Design one phase of a delta-connected 48 V motor with 28 poles. Three of these go into each stator, turned 30° from one another, so 30,000 a year.

- Stator: 24 teeth, 21 mm long and 2.6 wide, with a 0.13 mm coat. Slots run from radius 26.15 to 32.7 mm and open 2 mm wide to the bore.
- This phase has teeth 0, 1, 6, 7, 12, 13, 18 and 19, counted clockwise as one faces the terminal end.
- Both ends rise at radius 30.8 mm, 0.5° clockwise and 79.5° anticlockwise of tooth 0, through a board whose faces lie 6.5 and 7.3 mm above the stack.
- A thermistor bead, 1.6 mm thick, stands between teeth 6 and 7 at radius 31.4 mm, and its leads rise from there to the board.
- The gap field is 0.92 T at radius 25.5 mm. Unloaded speed should be near 3,450 rpm.
- Current: 5.1 A rms continuous and 16 A for 3 s, potted, with copper near 110 °C.

Neighbouring teeth stand 210 electrical degrees apart, so the second coil of each pair is wound in reverse. Six teeth on, the phase has turned by 180°, and the next pair swaps its senses. The winding factor is then 0.933. With 18 turns a coil, 2 × 0.933 × 144 × 0.92 × 0.021 × 0.0255 = 0.132 V s/rad, so about 3,460 rpm.

A needle lays the whole phase as one enamelled copper wire, 0.6 mm bare, with no joints under the resin. Each coil has two layers of nine. The first runs from yoke to tip and the second back, so the wire enters and leaves at the yoke, clear of the bore. Where it climbs to the second layer, two half turns are pressed flat for the next ones to cross.

Four short links and three long crossovers join the coils. They run 3.55 and 4.55 mm above the stack, so that wires can pass over one another under the board. The two tails end 0.2 mm above it, for soldering.

The model, in build123d:

```python
"""Phase winding.

z = 0 is the stack's plain end, and the board lies toward +z, beyond the terminal end at z = 21.
Angles count anticlockwise as one faces the board; tooth 0 stands at -30.
"""

import math
from build123d import *

STACK_D = 70  # goes into a housing bore 0.05 to 0.1 larger, against a shoulder 1 wide
SHEET = 0.35
SHEETS = 60
STACK_L = SHEETS * SHEET  # within 0.2, varnish included: it is gauged under pressure, and a sheet is added or left out
TEETH = 24
TOOTH_PITCH = 360 / TEETH
HALF_PITCH = math.radians(TOOTH_PITCH / 2)
TOOTH_W = 2.6  # 1.3 T unloaded, 1.65 T at peak torque
YOKE = 2.3
SLOT_FLOOR = STACK_D / 2 - YOKE
COAT = 0.13
WIRE_D = 0.6  # bare; it comes enamelled, class 180
WIRE_PITCH = 0.65  # over the enamel
LAYER_TURNS = 9  # two layers
WIRE_BEND_R = 0.9
LINK_ROW, WIDE_LINK_ROW = 1.5, 5  # rows by which a link swerves round a lead, or round the thermistor's place
PRESSED_H = (0.9, 1.7)  # where the wire climbs to the second layer, two half turns are pressed flat, to these heights
ENTRY_WRAP = 70  # of the first turn, over the tooth's end
FIRST_TOOTH = -30
COILS = [(0, 1), (1, -1), (6, -1), (7, 1), (12, 1), (13, -1), (18, -1), (19, 1)]  # teeth clockwise from the first, and sense
TURN_SIDE = TOOTH_W / 2 + COAT + WIRE_PITCH / 2
TURN_OUTER = round((SLOT_FLOOR - COAT - WIRE_PITCH / 2 - (TURN_SIDE + WIRE_PITCH) * math.sin(HALF_PITCH)) / math.cos(HALF_PITCH), 2)
LOW_Z, HIGH_Z = STACK_L + 3.55, STACK_L + 4.55  # levels of the wire between coils
CROSSOVER = [(29.5, 10, HIGH_Z), (27.9, 22.5, HIGH_Z), (29.4, 33, LOW_Z), (29.2, 53, LOW_Z),
             (30.3, 61, LOW_Z), (30.3, 69, LOW_Z)]  # radius, degrees on, level
BOARD_CAP_H = 6.5  # from the bare shoulder, whatever the stack's length
BOARD_T = 0.8
BOARD_Z = STACK_L + BOARD_CAP_H
BOARD_TOP = BOARD_Z + BOARD_T
TAIL_R = 30.8
TAIL_START, TAIL_END = -30.5, 49.5  # where the first winding's tails rise
TAIL_OUT = 0.2  # above the board, in the solder


def polar(radius, angle, z=0):
    return Vector(radius * math.cos(math.radians(angle)), radius * math.sin(math.radians(angle)), z)


def lean(height, angle):
    """The side opposite that angle in a right triangle, with the height as the other short side."""
    return height * math.tan(math.radians(angle))


def on_tooth(tooth, sense, row, side, z):
    """A point on a coil's wire: its row counts from the yoke; side is 1 or 2 for the layer where the wire goes down, -1 or -2 where it comes up, and 0 over the tooth."""
    across = math.copysign(TURN_SIDE + (abs(side) - 1) * WIRE_PITCH, side * sense) if side else 0
    return Vector(TURN_OUTER - row * WIRE_PITCH, across, z).rotate(Axis.Z, FIRST_TOOTH - tooth * TOOTH_PITCH)


def coil_bends(tooth, sense):
    """The bends over a tooth's ends, each as (start, heading, end). The first layer runs from the yoke to the tip, the second one back."""
    rows = range(LAYER_TURNS)
    passes = [(row, side) for row in rows for side in (1, -1)] + [(row, side) for row in reversed(rows) for side in (2, -2)]
    pressed = {(rows[-1], layer): height for layer, height in enumerate(PRESSED_H, 1)}
    bends = []
    for done, following in zip(passes, passes[1:]):
        z, way = (0, -1) if done[1] > 0 else (STACK_L, 1)
        turn = on_tooth(tooth, sense, *done, z), Vector(0, 0, way), on_tooth(tooth, sense, *following, z)
        bends += flat_turn(*turn, pressed[following]) if following in pressed else [turn]
    return bends


def flat_turn(start, heading, end, height):
    """A half turn that the next one crosses: two quarter bends, with a straight between them."""
    return corner_bends([start, start + heading * height, end + heading * height, end], height)


def coil_entry(coil, level):
    """The wire comes down behind the turns at the tooth's root, and goes round its edge into the slot."""
    low = STACK_L + lean(TURN_SIDE, ENTRY_WRAP / 2)
    high = low + lean(TURN_SIDE, 90 - ENTRY_WRAP)
    return [on_tooth(*coil, *place) for place in ((-0.5, 0, level), (-0.5, 0, high), (0, 1, low), (0, 1, STACK_L))]


def coil_exit(coil, level):
    return [on_tooth(*coil, 0, -2, z) for z in (STACK_L, level)]


def lead_corners():
    """The wire outside the coils: the first tail, four links to a next tooth, three crossovers, and the last tail."""
    tip = BOARD_TOP + TAIL_OUT
    leads = [[polar(TAIL_R, TAIL_START, tip), polar(TAIL_R, TAIL_START, HIGH_Z), *coil_entry(COILS[0], LOW_Z)]]
    for done, following in zip(COILS, COILS[1:]):
        if following[0] - done[0] > 1:
            way = [polar(radius, FIRST_TOOTH - done[0] * TOOTH_PITCH - on, z) for radius, on, z in CROSSOVER]
        elif done[1] > 0:
            way = [on_tooth(*following, LINK_ROW, -2, LOW_Z)]
        else:
            way = [on_tooth(*coil, WIDE_LINK_ROW, 1, HIGH_Z) for coil in (done, following)]
        leads.append([*coil_exit(done, way[0].Z), *way, *coil_entry(following, way[-1].Z)])
    return leads + [[*coil_exit(COILS[-1], LOW_Z), polar(TAIL_R, TAIL_END, LOW_Z), polar(TAIL_R, TAIL_END, tip)]]


def corner_bends(corners, radius=WIRE_BEND_R):
    """A bend at each corner, as (start, heading, end)."""
    bends = []
    for before, corner, after in zip(corners, corners[1:], corners[2:]):
        into, out = (corner - before).normalized(), (after - corner).normalized()
        setback = radius * math.tan(math.radians(into.get_angle(out)) / 2)
        bends.append((corner - into * setback, into, corner + out * setback))
    return bends


def lead_ways():
    """Each lead as its first point, its bends and its last point. One that enters a coil has an end turn's curve at its end."""
    *entering, last = lead_corners()
    ways = [(lead[0], corner_bends(lead[:-1]) + corner_bends(lead[-3:], TURN_SIDE), lead[-1]) for lead in entering]
    return ways + [(last[0], corner_bends(last), last[-1])]


def winding_way():
    """One phase is a single wire: its first tip, all its bends, its last tip."""
    (first, bends, _), *leads = lead_ways()
    for coil, (_, lead, last) in zip(COILS, leads):
        bends += coil_bends(*coil) + lead
    return first, bends, last


def wire_path(first, bends, last):
    edges, reached = [], first
    for start, heading, end in bends:
        edges += [Edge.make_line(reached, start), Edge.make_tangent_arc(start, heading, end)]
        reached = end
    return Wire([*edges, Edge.make_line(reached, last)])


first, bends, last = winding_way()
with BuildPart() as winding:
    with BuildSketch(Plane(first, z_dir=bends[0][1])):
        Circle(WIRE_D / 2)
    sweep(path=wire_path(first, bends, last), clean=False)

result = winding.part
```
